Each front wheel of a robotic lawn mower is steered by a gearmotor through one last pair of spur gears. This is the larger gear, on the kingpin. Datum: the kingpin's axis, with z 0 on the upper face of the bearing's inner ring; sizes in mm.

- Kingpin: 20 diameter with two flats, 18 across.
- A circlip's lower face is at z 8.5. The gear must fill the space up to it.
- Bearing inner ring: 27 outside. The outer ring beside it ends at z 0 and stands still.
- Pinion: 17 teeth, module 1.25, 20 degrees, at z 0.3 to 8.8, axis 36.875 away; total backlash 0.24, half from each gear.
- Torque at the kingpin: 5 N m, 5.8 peak, both ways, over 90 degrees each way at 90 degrees/s.
- Greased, in a closed case.
- 60,000 a year.

The centre distance fixes the teeth: 2 x 36.875/1.25 - 17 = 42, on a pitch circle of 52.5 mm. At the 5.8 N m peak the tooth force is 5.8/0.02625 = 221 N. Over a face of 7.7 mm that bends a tooth with about 60 MPa, modest for hardened sintered steel.

At 60,000 a year, pressing from powder gives teeth, hub and flatted bore in one stroke, with no cutting. The teeth are thinned by half the backlash.

The hub is 25 mm across and 8.5 mm long, so it stands on the bearing's inner ring and reaches the circlip. The toothed disc starts 0.5 mm higher, which keeps it off the standing outer ring, and ends 0.3 mm below the hub's top.

The bore is 20.06 mm with flats 18.08 mm apart. It slides on by hand, and the flats carry the torque, so there is no key. Hardening to 45 HRC protects the teeth, which always work over the same half turn.

The model, in build123d:

```python
"""Steering gear. Here z 0 is the underside of the toothed disc, 0.5 above the bearing's inner ring; GEAR_Z and BEARING_Z are heights above the ground."""

import math
from build123d import *

def oblong(u0, u1, v0, v1, r=0):
    return [(u0, v0, r), (u1, v0, r), (u1, v1, r), (u0, v1, r)]


DRAFT = 1
MODULE = 1.25
GEAR_TEETH = 42
GEAR_Z = 222.5
GEAR_W = 8
BACKLASH = 0.24
KINGPIN_D = 20
KINGPIN_FLATS = 18
BEARING_W = 12
BEARING_Z = (193, 210)


def contour(points, inset=0.0, z=0.0):
    """The closed outline through the corners, moved inward by inset."""
    if sum(a[0] * b[1] - b[0] * a[1] for a, b in zip(points, points[1:] + points[:1])) < 0:
        points = points[::-1]
    spots, corners = [Vector(p[0], p[1], z) for p in points], []
    for k, p in enumerate(spots):
        a, b = (p - spots[k - 1]).normalized(), (spots[(k + 1) % len(spots)] - p).normalized()
        turn = math.atan2(a.cross(b).Z, a.dot(b))
        p += Vector(-a.Y - b.Y, a.X + b.X) * (inset / (1 + a.dot(b)))
        if len(points[k]) < 3 or not points[k][2]:
            corners.append([p])
            continue
        r = max(points[k][2] - math.copysign(1, turn) * inset, 0.3)
        run = r * math.tan(abs(turn) / 2)
        corners.append([p - a * run, p + (b - a).normalized() * (r / math.cos(turn / 2) - r), p + b * run])
    edges = []
    for here, there in zip(corners, corners[1:] + corners[:1]):
        edges += [Edge.make_three_point_arc(*here)] if len(here) > 1 else []
        edges.append(Edge.make_line(here[-1], there[0]))
    return edges


def skinned(*levels):
    """The solid between outlines of the same corners: planes between lines, cones between arcs."""
    faces = [Face(Wire(levels[0])), Face(Wire(levels[-1]))]
    for low, high in zip(levels, levels[1:]):
        for a, b in zip(low, high):
            if a.geom_type == GeomType.LINE and (a % 0).cross(b % 0).length < 1e-9:
                faces.append(Face(Wire.make_polygon([a @ 0, a @ 1, b @ 1, b @ 0])))
            elif (a.geom_type == GeomType.CIRCLE and (a.arc_center - b.arc_center).cross(a.normal()).length < 1e-6
                  and (a % 0 - b % 0).length + (a % 1 - b % 1).length < 1e-6):
                faces.append(Face.revolve(Edge.make_line(a @ 0, b @ 0), math.degrees(a.length / a.radius), Axis(a.arc_center, a.normal())))
            else:
                faces.append(Face.make_surface_from_curves(a, b))
    return Solid(Shell(faces))


def slope(degrees):
    return math.tan(math.radians(degrees))


def drafted(points, z0, z1, draft=DRAFT, inset=0.0, size_at=None):
    """The outline extruded from z0 to z1, narrowing by the draft on the way; it has its size at z0, or at size_at."""
    start, way = z0 if size_at is None else size_at, math.copysign(slope(draft), (z1 - z0) * draft)
    return skinned(*[contour(points, inset + (z - start) * way, z) for z in (z0, z1)])


def rod(start, end, d, draft=0.0):
    """A cylinder, or with draft a cone that narrows toward its end."""
    way = Vector(end) - Vector(start)
    on = Plane(start, z_dir=way)
    return Solid.make_cone(d / 2, d / 2 - way.length * slope(draft), way.length, on) if draft else Solid.make_cylinder(d / 2, way.length, on)


def cut(*shapes):
    add([s for shape in shapes for s in (shape if isinstance(shape, list) else [shape])], mode=Mode.SUBTRACT)


def join(*shapes):
    add([s for shape in shapes for s in (shape if isinstance(shape, list) else [shape])])


def keyed(d, flats, z0, z1, sides=2):
    """A round with one or two flats, across x."""
    return rod((0, 0, z0), (0, 0, z1), d) & drafted(oblong(-flats / 2 if sides == 2 else -d, flats / 2 if sides == 2 else flats - d / 2, -d, d), z0, z1, 0)


SEAT_TOP = BEARING_Z[1] + BEARING_W


def gear_face(teeth):
    """Involute teeth of 20 degrees; each of the pair gives half the backlash."""
    pitch, angle = MODULE * teeth / 2, math.radians(20)
    base, root, tip = pitch * math.cos(angle), pitch - 1.25 * MODULE, pitch + MODULE
    involute = lambda a: math.tan(a) - a
    half = lambda r: (math.pi * MODULE / 2 - BACKLASH / 2) / (2 * pitch) + involute(angle) - involute(math.acos(min(base / r, 1)))
    radii, edges = [root, (max(base, root) + pitch) / 2 + 0.25, tip], []
    radii[0] = max(base, root)
    for k in range(teeth):
        at = lambda r, a: Vector(r * math.cos(a + 2 * math.pi * k / teeth), r * math.sin(a + 2 * math.pi * k / teeth))
        up, down = ([at(r, s * half(r)) for r in radii] for s in (-1, 1))
        gap_end, deep = 2 * math.pi / teeth - half(root), root < base
        corners = [down[0]] + [at(root, half(root))] * deep + [at(root, gap_end)] + [at(base, gap_end)] * deep
        edges += [Edge.make_three_point_arc(*up), Edge.make_line(up[2], down[2]), Edge.make_three_point_arc(*down[::-1]),
                  *map(Edge.make_line, corners, corners[1:])]
    return Face(Wire(edges))


GEAR_BORE = (KINGPIN_D + 0.06, KINGPIN_FLATS + 0.08)

with BuildPart() as gear:
    with BuildSketch():
        add(gear_face(GEAR_TEETH))
    extrude(amount=GEAR_W - 0.3)
    join(rod((0, 0, SEAT_TOP - GEAR_Z), (0, 0, GEAR_W), 25))  # the hub stands between the bearing's inner ring and the circlip
    cut(keyed(*GEAR_BORE, -GEAR_W, GEAR_W))

result = gear.part
```
